At each end of a small warehouse robot, one part ties two swivel casters and the upper body to the chassis. 100 are needed a year.

Datum: midway between the swivel axes, on top of the chassis rails; x across, y toward the robot's end.

- Steel rails, 25 mm square: side rails with outer faces at x ±260; cross rails from y −92.5 to −67.5 and from 70 to 95.
- Casters bolt up against z = 0 at x ±184, four M8 each on 60 x 80 mm.
- Body pillars, 16 mm round, stand on top at (±205, −70) and (±184, 50).
- At one end a tow bracket stands on top: two walls 160 mm apart outside, 120 mm long, centred on y −10.
- A switch lead comes up near the middle.
- Each caster may push up with 630 N, sill shocks included; its wheel trails 30 mm off the swivel axis.
- Dry indoor use.

The part spans a frame of steel tube and takes loads from both faces, so a flat plate welded on top of the rails does it: 4 mm S235, laser-cut, 500 x 167.5 mm, coated with the chassis.

Its edges stop 10 mm short of the rails' outer faces, which leaves a ledge for the fillet weld. That weld matters, because the casters push the plate up, off the rails.

Pushed up, the plate hangs on the weld at its edge, not on the rail's inner edge. Half of 630 N acts up to 45 mm from that weld: 14.2 N m. At the weakest line, beside the 40 mm hole over each swivel, 91 mm of plate remains, which gives about 58 MPa. When the wheel trails toward a cross rail, its 30 mm offset makes that about 63 MPa, at the bolts. S235 yields at 235 MPa, so 4 mm is enough.

A 130 x 110 mm opening passes the switch lead. Two 28 mm slots save weight. Between opening and slots, 26 mm wide webs stay under the tow bracket's walls. Both ends of the robot use the same plate.

The model, in CadQuery:

```python
"""Caster plate."""

import cadquery as cq

SIDES = (1, -1)
CLEAR = {3: 3.4, 4: 4.5, 5: 5.5, 6: 6.6, 8: 9, 10: 11}  # clearance holes, ISO 273 medium
TUBE = 25
CHASSIS_X = 260
CHASSIS_Y = 445
BAY_RAIL_Y = 270
CASTER_PLATE, PLATE_INSET = 4, 10
CASTER_X = 184
CASTER_Y = 350
CASTER_HOLES = (60, 80)
HITCH_BRACKET_W = 160


def corners(across, along):
    return [(a * across / 2, b * along / 2) for a in SIDES for b in SIDES]


near, far = BAY_RAIL_Y - TUBE / 2 + PLATE_INSET - CASTER_Y, CHASSIS_Y - PLATE_INSET - CASTER_Y

window = (
    cq.Workplane("XY")
    .rect(HITCH_BRACKET_W - 30, 110)
    .extrude(CASTER_PLATE)
    .edges("|Z")
    .fillet(20)
)

result = (
    cq.Workplane("XY", origin=(0, near, 0))
    .box(2 * (CHASSIS_X - PLATE_INSET), far - near, CASTER_PLATE, centered=(True, False, False))
    .edges("|Z")
    .fillet(5)
    .cut(window)
    .copyWorkplane(cq.Workplane("XY"))
    .pushPoints([(s * (HITCH_BRACKET_W / 2 + 25), 0) for s in SIDES])
    .slot2D(110, 28, 90)
    .cutBlind(CASTER_PLATE)
    .pushPoints([(s * CASTER_X, 0) for s in SIDES])
    .circle(20)
    .cutBlind(CASTER_PLATE)
    .pushPoints([(s * CASTER_X + u, v) for s in SIDES for u, v in corners(*CASTER_HOLES)])
    .circle(CLEAR[8] / 2)
    .cutBlind(CASTER_PLATE)
)
```
